The gripper of a take-out robot hangs on a forked flap that swings 90 degrees about this pin, several times a minute.

All positions lie along the swing axis, measured from its middle.
- Fork: two aluminium ears, 7 mm thick, inner faces at 39.6 mm either side, each with a 12 mm bore.
- Between them, a fixed housing holds two ball bearings of 12 mm bore, their middles at 36.6 mm either side.
- Between each bearing and its ear lies a shim ring of 12 mm bore, 0.5 mm thick, picked to leave the flap no end play.
- The pin turns with the flap. It must go in from one side and come out again for service with hand tools.
- Load: 300 N at each ear, from the swing cylinder and the accelerated load.

Warm indoor air with plastic dust. One per robot, 300 a year.

Load and support lie close together, 43.1 - 36.6 = 6.5 mm apart on each side. Bending is therefore small: 300 x 6.5/(3.14 x 12³/32) = 11.5 MPa. The bearings' bore fixes the diameter, not strength.

The shank is 11.97 mm, so it slides by hand through both ears and both bearings. A 16 mm head, 2 mm thick, stops it at one ear. At the other end a 10 mm groove takes a spring clip, which comes off with pliers; a nut could squeeze the fork onto the bearings. The groove begins 93.35 mm under the head, 0.15 mm more than the fork's 93.2 mm. The usual general tolerance of ±0.3 mm could use up that gap, so the drawings must hold the fork's width to ±0.1 mm and the groove's distance to +0.1/0 mm; then the clip always goes in. The end is bevelled to find the bores.

The pin is turned from C45 bar in one clamping and blackened. C45 is harder than mild steel, so the bearings' inner rings mark it less.

The model, in FreeCAD:

```python
"""Wrist pin."""

import FreeCAD as App
import Part
from FreeCAD import Vector

CLIP_10 = (10, 20, 1.2)
CLIP_PLAY = 0.15
WRIST_W = 76
WRIST_PIN = 12
BEARING_F6801 = (12, 21, 5, 14.9, 23, 1.1)
SHIM = 0.5
FLAP_GAP = WRIST_W + 2 * (BEARING_F6801[5] + SHIM)
EAR_T = 7
PIN_HEAD = 2


def turned(*profile):
    """Revolves a profile of (diameter, z) about Z."""
    points = [Vector(d / 2, 0, z) for d, z in profile]
    face = Part.Face(Part.makePolygon(points + points[:1]))
    return face.revolve(Vector(0, 0, 0), Vector(0, 0, 1), 360)


def pin_profile(d, grip, clip):
    """A headed pin, down from under its head, with a groove for its clip just beyond the grip."""
    fit, groove, grip = d - 0.03, clip[0], grip + CLIP_PLAY
    slot = -grip - clip[2] - 0.05
    return [
        (0, PIN_HEAD),
        (d + 3, PIN_HEAD),
        (d + 4, PIN_HEAD - 0.5),
        (d + 4, 0),
        (fit, 0),
        (fit, -grip),
        (groove, -grip),
        (groove, slot),
        (fit, slot),
        (fit, slot - 1.5),
        (fit - 1, slot - 2),
        (0, slot - 2),
    ]


def make_pin(*sizes):
    return turned(*pin_profile(*sizes))


WRIST_PIN_SIZES = (WRIST_PIN, FLAP_GAP + 2 * EAR_T, CLIP_10)

result = make_pin(*WRIST_PIN_SIZES)
Part.show(result)
```
